Wanted: the planet wheel for the last stage of a planetary reducer. Five share the load in each tool, which makes 1,000 a year.

The wheel runs between a 27-tooth sun (profile shift -0.3) and a 63-tooth ring (shift 0.3), both module 0.7 with a 20° pressure angle. Its pin is 15.75 mm from the sun's axis. At full load the carrier takes 204 N m, so each pin sees about 2.6 kN, half from the sun and half from the ring, for a second at a time.

The pin is a hardened 5 mm needle. Two needle cages, 5 x 8 x 10 mm, run on it end to end, directly in the wheel. Shims on either side stand 20.4 mm apart, and the carrier's window is 15.6 mm wide. The wheel turns at up to 777 rpm on its pin, in grease.

The tooth count follows from ring and sun: (63 - 27) / 2 = 18. A shift of +0.3 matches both neighbours and thickens the small wheel's roots. The tips come to 14.42 mm, which leaves 0.6 mm on each side in the window.

- **Face:** 20 mm, all that the shims allow with 0.4 mm of total play. It also covers both needle cages.
- **Bore:** 8.01 mm, ground, because the needles use it as their outer race and need a little play.
- **Rim:** 1.6 mm remains between the bore and the tooth roots. This is the thin spot, so the hardened case must be shallow enough to leave a tough core.

16MnCr5 gives hard flanks and a hard race in one carburising. The wheel is turned and bored, then hobbed; the flanks stay as hardened. The form is a plain ring without hubs, so blanks can be hobbed several on one arbor, which suits 1,000 a year.

CAD program (build123d, mm):

```python
"""Third planet."""

import math
from collections import namedtuple
from build123d import *

EDGE = 0.3
ROOT_R = 0.6  # for hollow shoulders, of which this plain ring has none
NECK_D, NECK_R = 16.5, 1  # this wheel has no neck; NECK_R is how far the tooth gaps are cut past each end face
Gear = namedtuple("Gear", "module teeth shift backlash angle addendum dedendum", defaults=(20, 1, 1.25))
PLANET = Gear(0.7, 18, 0.3, 0.04)


def tip_d(gear):
    return round(gear.module * (gear.teeth + 2 * gear.addendum + 2 * gear.shift), 2)


def polar(radius, degrees):
    return radius * math.cos(math.radians(degrees)), radius * math.sin(math.radians(degrees))


NARROW_CAGE, CAGE = (5, 8, 8), (5, 8, 10)
FACE = {"First": NARROW_CAGE[2], "Second": CAGE[2], "Third": 2 * CAGE[2]}
RACE_D = CAGE[1] + 0.01  # G6: the cages run with 0.005 to 0.025 of play


def length(steps):
    return sum(step[1] for step in steps)


def corners(steps, inside=False):
    """The (radius, z) corners of a stepped outside or bore, with a chamfer on each outer edge."""
    way, points, z = -1 if inside else 1, [], 0
    for k, (d, run, *own) in enumerate(steps):
        for near, end, along in ((k - 1, z, 1), (k + 1, z + run, -1)):
            rise = way * (d - steps[near][0]) / 2 if 0 <= near < len(steps) else d
            edge = min(own[0] if own else EDGE, rise)
            bevel = [(d / 2 - way * edge, end), (d / 2, end + along * edge)][::along] if edge > 0 else [(d / 2, end)]
            points += [(round(r, 4), round(h, 4)) for r, h in bevel]
        z += run
    return [p for k, p in enumerate(points) if k == 0 or p != points[k - 1]]


def root_radius(r):
    return NECK_R if r == NECK_D / 2 else ROOT_R


def roots(points, inside=False):
    """Which corners are hollow right angles with room for the root radius."""
    way, found = -1 if inside else 1, []
    for k, (a, b, c) in enumerate(zip(points, points[1:], points[2:]), 1):
        hollow = a[0] == b[0] and b[1] == c[1] and way * (c[0] - b[0]) > 0 or a[1] == b[1] and b[0] == c[0] and way * (a[0] - b[0]) > 0
        if hollow and min(math.dist(a, b), math.dist(b, c)) > root_radius(b[0]) + 0.05 and max(abs(a[1] - b[1]), abs(b[1] - c[1])) > 3 * ROOT_R:
            found.append(k)
    return found


def half_section(steps, inside=False, z=0, blind=False, radii=False):
    """The half section that is revolved for a stepped outside or bore."""
    points = corners(steps, inside)
    if blind:
        points = points[:-2] + [(steps[-1][0] / 2, length(steps))]
    section = ring_section([(r, z + h) for r, h in [(0, 0), *points, (0, points[-1][1])]])
    for r, h in [points[k] for k in roots(points, inside) if radii]:
        section = section.fillet_2d(root_radius(r), section.vertices().sort_by_distance((r, 0, z + h))[:1])
    return section


def ring_section(points):
    return Face(Wire.make_polygon([(r, 0, z) for r, z in points]))


def half_tooth(gear, r):
    """Half the angle, in degrees, that an involute tooth takes up at radius r."""
    alpha = math.radians(gear.angle)
    roll = math.acos(min(1, gear.module * gear.teeth / 2 * math.cos(alpha) / r))
    at_pitch = (math.pi / 2 + 2 * gear.shift * math.tan(alpha) - gear.backlash / gear.module) / gear.teeth
    return math.degrees(at_pitch + math.tan(alpha) - alpha - math.tan(roll) + roll)


def tooth_gaps(gear):
    """The gaps that the hob cuts; a tooth stands on +x."""
    root, top = tip_d(gear) / 2 - (gear.addendum + gear.dedendum) * gear.module, tip_d(gear) / 2 + 0.1 * gear.module
    base = max(root, gear.module * gear.teeth / 2 * math.cos(math.radians(gear.angle)))
    pitch = 360 / gear.teeth
    radii = [base + (top - base) * (k / 5) ** 1.5 for k in range(6)]
    left, right = ([polar(r, pitch / 2 + side * (pitch / 2 - half_tooth(gear, r))) for r in radii] for side in (-1, 1))
    foot = [polar(root, pitch / 2 + side * (pitch / 2 - half_tooth(gear, root))) for side in (-1, 0, 1)]
    with BuildSketch() as gap:
        with BuildLine():
            Spline(left)
            Polyline(left[-1], polar(top + gear.module, pitch / 2), right[-1])
            Spline(right)
            ThreePointArc(foot)
            if base > root:
                Line(foot[0], left[0])
                Line(foot[2], right[0])
        make_face()
    return Sketch([gap.face().rotate(Axis.Z, k * pitch) for k in range(gear.teeth)])


def turned(outside, inside=None, radii=False):
    with BuildPart() as piece:
        revolve(half_section(outside, radii=radii), Axis.Z)
        if inside:
            revolve(half_section(inside, True, radii=radii), Axis.Z, mode=Mode.SUBTRACT)
    return piece.part


def cut_teeth(gear, z, face, turn=0):
    """The gaps run on past both ends of the face by NECK_R."""
    extrude(tooth_gaps(gear).moved(Pos(0, 0, z - NECK_R) * Rot(0, 0, turn)), face + 2 * NECK_R, dir=(0, 0, 1), mode=Mode.SUBTRACT)


def planet_steps(stage):
    """A planet's rim and bore."""
    return [(tip_d(PLANET), FACE[stage])], [(RACE_D, FACE[stage])]


stage = "Third"

with BuildPart() as wheel:
    add(turned(*planet_steps(stage)))
    cut_teeth(PLANET, 0, FACE[stage])

result = wheel.part
```
